In an optical encoder an LED must shine squarely up through a foil mask, and one part locates both. Take the light's axis on the aluminium housing's land as the origin, with x pointing away from the shaft, 16.8 off. The land has M2 threads at y ±7.2 and 1.25 holes, 2 deep, at (4.4, ±3.9). The mask lies at height 10.05 and has 1.25 holes at (3.2, 3.4) and (4.4, −3.4). The LED can is 4.7 across and 6.2 high, counting its rim, which is 5.4 across and 0.3 thick; its leads are 2.54 apart, and its wires must rise to a board without touching the disc, which spins at 10.3 with its rim at x 1.7. A 26 mm hub turns beside it from height 5.8 up. It sees 0 to 60 °C; we build 50,000 a year.

Moulding puts every locating feature in one piece at this volume. Black PBT-GF30 is stiff, holds its size and stops stray light.

The holder is a bridge on two feet 1.5 thick. The LED enters from below until its rim meets the tunnel's ceiling at 3.6, and its lens ends 0.55 under the mask. The bore is 4.9 and narrows slightly upward, as draft.

The leads bend outward in the tunnel and rise through two 1 mm holes into an open channel, whose wall, drafted from x 3.4 at its floor, keeps the wires 1.6 from the disc's rim.

Two 1.2 pegs below fix the position, so the screws in their 2.2 holes only clamp. Two pins on top, also 1.2 across and 0.6 tall, take the mask. They are staggered, so it lies square over the bore one way only; turned over, it still drops on the pins but sits 20° askew, which shows. They stand outside the disc's rim. All faces draw along one axis without undercuts.

The part in FreeCAD (millimetres):

```python
"""Emitter holder. A bridge on two feet, with the mask's seat on top. The LED goes in from below as far as its rim; its leads come up into the channel."""

import math

import FreeCAD as App
import Part
from FreeCAD import Vector

PAD_D = 4.8
DRAFT = 2
BEARING_W = 7
REAR_Z = 7
COLLAR_Z = REAR_Z + BEARING_W
COLLAR_T = 1
COLLAR_TOP = COLLAR_Z + COLLAR_T
SHIM_T = 0.5
HUB_L = 4.5
FOIL = 0.1
AIR_GAP = 0.15
LED_RIM_T = 0.3
LED_Z = 13
LEAD_PITCH = 2.54
LEAD_OUT = 4.3
HOLDER_Z, HOLDER_WALL, HOLDER_SPAN, HOLDER_IN, HOLDER_BORE, TUNNEL_W = 9.7, 1.5, 14.4, 3.5, 4.9, 6.4
CHANNEL_X, CHANNEL_W = 3.4, 4  # its wall keeps the LED's wires off the disc
PEG_D = 1.2
PEG_L = 1.2
PIN_L = 0.6
PEGS, PINS = [(4.4, 3.9), (4.4, -3.9)], [(3.2, 3.4), (4.4, -3.4)]  # pegs locate the holder; the staggered pins hold the mask square one way only
HUB_Z, TUNNEL_H = COLLAR_TOP + SHIM_T, LED_Z + LED_RIM_T - HOLDER_Z
DISC_Z = HUB_Z + HUB_L
MASK_Z = DISC_Z - AIR_GAP - FOIL
HOLDER_H = MASK_Z - HOLDER_Z
SCREW_HOLE = 2.2


def rounded_wire(centres, r, z):
    """Outline around arcs of radius r; the centres run counterclockwise."""
    sweep = 360 / len(centres)
    arcs = [Part.makeCircle(r, Vector(x, y, z), Vector(0, 0, 1), i * sweep, (i + 1) * sweep)
            for i, (x, y) in enumerate(centres)]
    edges = []
    for arc, following in zip(arcs, arcs[1:] + arcs[:1]):
        start = arc.valueAt(arc.LastParameter)
        end = following.valueAt(following.FirstParameter)
        edges += [arc, Part.makeLine(start, end)]
    return Part.Wire(edges)


def tapered(centres, r, z, height, taper):
    """Rounded prism whose sides lean in by taper degrees."""
    top_r = r - height * math.tan(math.radians(taper))
    return Part.makeLoft([rounded_wire(centres, r, z), rounded_wire(centres, top_r, z + height)], True, True)


def rectangle_centres(x_min, x_max, width, r):
    """Corner centres of a rounded rectangle that is symmetric about the X axis."""
    y = width / 2 - r
    return [(x_max - r, y), (x_min + r, y), (x_min + r, -y), (x_max - r, -y)]


def holder_block():
    outer = LEAD_OUT + HOLDER_WALL
    centres = rectangle_centres(-HOLDER_IN, outer, TUNNEL_W + 2 * HOLDER_WALL, 0.8)
    return tapered(centres, 0.8, 0, HOLDER_H, 1)


def holder_bore():
    height = HOLDER_H - TUNNEL_H
    r = HOLDER_BORE / 2
    return Part.makeCone(r, r - height * math.tan(math.radians(0.5)), height, Vector(0, 0, TUNNEL_H))


def holder_tunnel():
    x = -HOLDER_SPAN
    low = TUNNEL_W / 2
    high = low - TUNNEL_H * math.tan(math.radians(DRAFT))
    profile = Part.makePolygon([
        Vector(x, -low, 0),
        Vector(x, low, 0),
        Vector(x, high, TUNNEL_H),
        Vector(x, -high, TUNNEL_H),
        Vector(x, -low, 0),
    ])
    tunnel = Part.Face(profile).extrude(Vector(2 * HOLDER_SPAN, 0, 0))
    top_edges = [e for e in tunnel.Edges
                 if e.CenterOfMass.z > TUNNEL_H - 0.01 and e.Length > HOLDER_SPAN]
    return tunnel.makeFillet(HOLDER_WALL / 4, top_edges)


feet = tapered([(0, HOLDER_SPAN / 2), (0, -HOLDER_SPAN / 2)], PAD_D / 2, 0, HOLDER_WALL, 1)
holder = feet.fuse(holder_block()).removeSplitter()
foot_edges = [e for e in holder.Edges
              if abs(e.CenterOfMass.z - HOLDER_WALL) < 0.1 and e.BoundBox.YLength < 0.01]
holder = holder.makeFillet(HOLDER_WALL / 4, foot_edges)

holder = holder.cut(holder_tunnel())
holder = holder.cut(holder_bore())

channel_r = HOLDER_WALL / 4
channel = tapered(rectangle_centres(CHANNEL_X, CHANNEL_X + CHANNEL_W, CHANNEL_W, channel_r),
                  channel_r, TUNNEL_H + HOLDER_WALL, HOLDER_H, -1)
holder = holder.cut(channel)

for side in (-1, 1):
    holder = holder.cut(Part.makeCylinder(SCREW_HOLE / 2, HOLDER_H + 2, Vector(0, side * HOLDER_SPAN / 2, -1)))
    holder = holder.cut(Part.makeCylinder(0.5, HOLDER_H + 2, Vector(LEAD_OUT, side * LEAD_PITCH / 2, -1)))

pegs = [Part.makeCylinder(PEG_D / 2, PEG_L, Vector(x, y, -PEG_L)) for x, y in PEGS]
pins = [Part.makeCylinder(PEG_D / 2, PIN_L, Vector(x, y, HOLDER_H)) for x, y in PINS]
holder = holder.multiFuse(pegs + pins).removeSplitter()

result = holder
Part.show(result)
```
